This part closes the back of a spray gun's body, guides the needle's collar and carries the paint knob, while air at 6 bar passes round it. Depths run from the rear face: the body's bore is 12 mm to 21.5, 11 mm to 27, M10 × 1 to 40.5 and 9 mm to 48, and two 4.5 mm air drillings open into the 12 mm part between 7 and 20.5. The 6.4 mm collar, 28 mm long, has its rear end at 32.5 and slides back 3.5 mm; a 6.2 mm spring behind it reaches the knob's nose at 6. The knob has an M8 × 0.75 thread, screws in 3.5 mm further with a 10.5 mm shank following from 7.5 mm outside, and comes out so that the needle can be withdrawn. A rough trigger pull drags the knob outward with 250 N. Yearly need: 30,000.

Brass C360 cuts easily and runs well against the anodised knob. The piece is turned from 14 mm hexagon bar, nose first, and plated.

Its bore is 6.5 mm and reaches 46 mm deep, so 13.5 mm of the collar is guided at rest. A cone 13 mm deep leads the collar back in after cleaning. The M8 thread starts beyond it, and a 10.7 mm counterbore admits the knob's shank.

Outside, a 9.6 mm waist, 16 mm long, lets air go round both ways through 2 × 1.2 × 16 = 38 mm², against 16 mm² in a drilling. An O-ring groove on each side closes this way. The front land is 10.9 mm and the rear 11.9 mm, so the front ring passes the wider bore unsqueezed.

The weakest section is where the waist lies over the knob's thread, 9.6 mm outside and 8 mm inside, 22 mm². The 250 N pull puts 11 MPa on it.

CAD program (OpenSCAD, mm):

```openscad
// Guide bushing.

$fn = 96;

EPS = 0.01;

M10 = [10, 1];
M8 = [8, 0.75];
SEAT_CONE = 30;
FLARE = 2 * tan(SEAT_CONE);
COLLAR_D = 6.4;
HEX_AF = 14;
BUSH_OUT = [[7.8, -46], [8.6, -45.6], [8.6, -39.2], [M10[0], -38.5], [M10[0], -26.5], [10.9, -25.8], [10.9, -5.5], [11.9, -5.5], [11.9, 0], [13.9, 0],
            [13.9, 2], [16.4, 2.7], [16.4, 8.8], [HEX_AF, 9.5]];
BUSH_GROOVES = [[8.6, -28.5, -26.5], [9.35, -24.7, -23.2], [9.6, -21.5, -5.5], [10.35, -3.7, -2.2]];
BUSH_IN = [[COLLAR_D + 0.1, -46 - EPS], [COLLAR_D + 0.1, -13 - 0.75 / FLARE], [7.25, -13],  // a cone leads the collar in
           [7.25, -11.5], [M8[0], -11.5], [M8[0], 3.5], [10.7, 3.5], [10.7, 9.5 + EPS]];

// Half the section of a round piece, closed along its axis.
module section(outline) {
    polygon([
        [0, outline[0][1]],
        for (p = outline) [p[0] / 2, p[1]],
        [0, outline[len(outline) - 1][1]]
    ]);
}

module piece() {
    rotate_extrude()
        difference() {
            section(BUSH_OUT);
            section(BUSH_IN);
            for (groove = BUSH_GROOVES)
                translate([groove[0] / 2, groove[1]])
                    square([20 - groove[0] / 2, groove[2] - groove[1]]);
        }
}

module hexagon() {
    cylinder(d = HEX_AF / cos(30), h = 120, center = true, $fn = 6);
}

intersection() {
    piece();
    hexagon();
}
```
